A swivel ring drops from above into a round collar in a pool robot's cover, and this part must hold it there from below. Heights are from the collar's underside, which is 78.4 mm inside and about 84 mm outside. The ring's neck, 78 mm across with a 2.4 mm wall, hangs 13.4 mm below it. Two opposite L-shaped slots in the neck take lugs up to 10 mm wide and 3 mm high, whose undersides rest 6.4 mm down after a 24 degree turn. A boss in the neck ends 13.4 mm down, 31 mm from the axis and a quarter turn from the seated lugs, with a pilot for a 2.9 mm screw.

A jerk on the robot's cord pulls the ring upward with 200 N. The joint must not rattle or work loose in chlorinated water. 30,000 a year.

The slots ask for a bayonet: push up, turn 24 degrees, and secure. Two lugs, 10 mm wide and 3 mm high, reach 2.6 mm inward through the neck's wall. At 200 N each carries 100 N about 1.4 mm from its root, so it bends with 140 / 15 = 9 MPa, which is little for acetal. Acetal also slides easily on the neck during the turn.

A sleeve, 78.2 mm inside and 2.4 mm thick, ties the lugs to a flange of the same thickness and 92 mm across. The flange bears on the collar almost straight above the sleeve, so it hardly bends. Its face stops 0.1 mm short of the collar, which lets it turn by hand without leaving a loose joint.

At the foot a tab runs in to the boss with a 3.3 mm hole. One screw there carries no pull; it only stops the plate turning back. The part is moulded, with a core that reaches up to the undersides of the lugs.

The part in CadQuery (millimetres):

```python
"""Locking plate. Twists onto the swivel ring's neck under the cover, and is secured by one screw.
The collar's underside lies at z = 117, and z points up."""

import cadquery as cq

WALL = 2.4
CLEAR_D = 3.3
COLLAR_FOOT = 117
SWIVEL_D = 92
NECK_D, NECK_FOOT, LOCK_PLAY = 78, 103.6, 0.1
LUG_Z = 110.6
LUG_SIZE = (10, 3)
LOCK_SCREW = (0, -31)

hole, top, foot = NECK_D / 2 + 0.1, COLLAR_FOOT - LOCK_PLAY, NECK_FOOT - WALL

ring = (
    cq.Workplane("XZ")
    .polyline([(hole, foot), (hole + WALL - 0.2, foot), (hole + WALL, top - WALL), (SWIVEL_D / 2, top - WALL), (SWIVEL_D / 2, top),
               (hole + 0.8, top), (hole + 0.2, top - 0.6)])
    .close()
    .revolve(360, (0, 0), (0, 1))
    .faces("<Z")
    .edges(cq.selectors.RadiusNthSelector(-1))
    .fillet(0.6)
)

screw_tab = (
    cq.Workplane("XY", origin=(0, 0, foot))
    .polyline([(6, -hole - 0.8), (4, LOCK_SCREW[1] + 4), (-4, LOCK_SCREW[1] + 4), (-6, -hole - 0.8)])
    .close()
    .extrude(WALL)
    .edges("|Z and >Y")
    .fillet(3.5)
    .faces(">Z")
    .workplane(origin=(*LOCK_SCREW, 0))
    .hole(CLEAR_D)
)

lugs = (
    cq.Workplane("XY", origin=(0, 0, LUG_Z))
    .pushPoints([(hole - 0.8, 0), (-hole + 0.8, 0)])
    .rect(3.6, LUG_SIZE[0])
    .extrude(LUG_SIZE[1])
)

result = ring.union(screw_tab).union(lugs)
```
